Four a year, please, of the piece that holds a coil spring compressed on a strut rod.

The rod ends in an M8 thread behind a shoulder of 10 or 12 mm diameter, with a 2 mm undercut between them. The spring is 24 mm outside and 16 or 17 mm inside. Fitted, it must end 6 mm beyond the shoulder. Free, it is 14 mm longer. The thread reaches at least 20 mm beyond the shoulder, and a thin M8 nut, 4 mm high, goes on last as a lock.

The spring pushes with up to 800 N. The piece has to draw the spring up by hand tools, with no press, and set its length without measuring. The strut works indoors inside a leg or backpack cover.

The spring's length should set itself, so the seat is also the nut: a turned 7075 piece with M8 right through. A 15 mm spigot goes 6 mm into the spring and lands on the rod's shoulder just as the spring reaches its fitted length.

The spigot also makes a press unnecessary. On the shortest thread the free spring ends level with the rod's tip, so the thread inside the spigot catches before the spring is squeezed at all. The spanner does the remaining 14 mm.

The rim is 24 mm, the same as the spring, and 3 mm thick. Two flats 21 mm apart take the spanner. At 15 mm the spigot centres both springs, with 0.5 or 1 mm of play a side. Past the undercut 7 mm of thread engage for 800 N, which aluminium carries easily, and the lock nut still finds full thread behind it.

The model, in CadQuery:

```python
"""Spring seat. The spring ends at z = 0, the rod's shoulder is at z = -6, and the rod's tip points up."""

import cadquery as cq

LEAD_IN = 0.5
SPRING_OD = 24
SEAT_T, SEAT_FLATS, SEAT_SPIGOT_D, SEAT_SPIGOT_L = 3, 21, 15, 6

rim = cq.Workplane("XY").circle(SPRING_OD / 2).extrude(SEAT_T).faces(">Z").edges().chamfer(LEAD_IN)

# Two flats that face along x.
flats = cq.Workplane("XY").box(SEAT_FLATS, 2 * SPRING_OD, SEAT_T, centered=(True, True, False))

spigot = (
    cq.Workplane("XY")
    .circle(SEAT_SPIGOT_D / 2)
    .extrude(-SEAT_SPIGOT_L)
    .faces("<Z")
    .edges()
    .chamfer(LEAD_IN)
)

seat = (
    rim.intersect(flats)
    .union(spigot)
    .faces(">Z")
    .workplane(origin=(0, 0, 0))
    .hole(8)
)

result = seat
```
